- One of two uprights that hold a 2 m mast on a vehicle's chassis, one on each side.
- Datum: rear axle (x, positive to the rear) and ground (z).
- Mast: 180 mm wide, front face at x = 105, bolted with M10 at x = 155, z = 130 and x = 132, z = 690. For shipping the lower bolt comes out and the mast folds forward about the upper one.
- Chassis: deck top at z = 274, ending at x = 105; below it, an upright tail plate with its rear face at x = 105.
- An electrical plate of about 12 kg with its gear stands across both uprights. Its back is at x = 15, and it is fixed at z = 325 and 550.
- A lifting carriage passes behind x = 262.
- Load on each: 700 N lengthwise at the upper bolt, 450 N downward.
- Indoor use; 600 a year.

Two bolts 560 mm apart hold the mast, so the plate has to reach from below the deck to above the fold's pivot. I cut it in one piece from 10 mm S235. A foot 72 mm wide drops behind the tail plate to z = 100 and is welded there; the rest stands on the deck.

At the deck the plate is 162 mm wide. The bending stress is 700 × 416 / 43,700 = 7 MPa, so strength is no issue.

The bolt holes are 11 mm. The plate tapers toward the top but keeps at least 10 mm of steel round the upper hole, which carries the mast alone while it folds. The rear edge stays at x = 177 or less, well clear of the carriage.

The front edge is the seat for the electrical plate. It has two M5 threads, 12 mm deep, drilled into the plate's edge. The 10 mm thickness leaves 2.5 mm beside each thread.

The model, in build123d:

```python
"""Mast cheek, drawn lying flat: x runs aft from the rear axle, y up from the ground, z through the thickness."""

import math
from build123d import *

UP = (0, 0, 1)
AFT = (1, 0, 0)
PITCH = {3: 0.5, 4: 0.7, 5: 0.8, 6: 1, 8: 1.25, 10: 1.5, 16: 2}  # ISO 261
CLEAR = {3: 3.4, 4: 4.5, 5: 5.5, 6: 6.6, 8: 9, 10: 11}  # ISO 273
EDGE = 0.5  # lead-in on turned pieces
PLATE = 10
CHANNEL_H = 50
CHANNEL_Z = 214
DECK_Z = CHANNEL_Z + CHANNEL_H
DECK_TOP = DECK_Z + PLATE
CHEEK_FRONT = 15
CHEEK_THREAD = 12
CHEEK_Z, CHEEK_BACK = (100, 600), [(177, 100), (177, 274), (151, 693), (137, 709), (115, 709)]  # heel and top of the front edge; rear edge
MAST_X = 105
MAST_BOLTS = [(155, 130), (132, 690)]
GEAR_SCREWS_Z = (325, 550)


def at(point, way=UP, across=None):
    """The place whose z points that way."""
    return Plane(origin=point, x_dir=across, z_dir=way).location


def outline(points, radius=0):
    with BuildSketch(mode=Mode.PRIVATE) as sketch:
        with BuildLine():
            Polyline(points, close=True)
        make_face()
        if radius:
            fillet(sketch.vertices(), radius)
    face = sketch.face()
    return face if face.normal_at().Z > 0 else -face


def half_section(*points, edge=EDGE):
    """The section of a round piece through (diameter, z) points, anticlockwise, with its square outside corners chamfered."""
    ring, broken = [Vector(d / 2, z) for d, z in points], []
    for before, corner, after in zip(ring[-1:] + ring, ring, ring[1:] + ring[:1]):
        coming, going = corner - before, after - corner
        if edge and corner.X > 0 and coming.normalized().cross(going.normalized()).Z > 0.999 and min(coming.length, going.length) > 2 * edge:
            broken += [corner - coming.normalized() * edge, corner + going.normalized() * edge]
        else:
            broken.append(corner)
    return Plane.XZ * outline(broken)


def tapped_end(size, z, depth):
    """Section points of a tapped hole from its mouth at z to the drill's point; the depth is signed."""
    core, sign = size - PITCH[size], math.copysign(1, depth)
    floor = z + depth + sign * 3 * PITCH[size]
    return [(size, z), (size, z + depth), (core, z + depth), (core, floor), (0, floor + sign * 0.3 * core)]


low, top = CHEEK_Z
with BuildPart() as cheek:
    with BuildSketch():
        add(outline([(CHEEK_FRONT, DECK_TOP), (MAST_X, DECK_TOP), (MAST_X, low), *CHEEK_BACK, (CHEEK_FRONT, top)]))
        with Locations(MAST_BOLTS):
            Circle(CLEAR[10] / 2, mode=Mode.SUBTRACT)
    extrude(amount=PLATE)
    for z in GEAR_SCREWS_Z:
        mouth = at((CHEEK_FRONT, z, PLATE / 2), AFT)
        revolve(mouth * half_section((0, 0), *tapped_end(5, 0, CHEEK_THREAD), edge=0), Axis(mouth), mode=Mode.SUBTRACT)

result = cheek.part
```
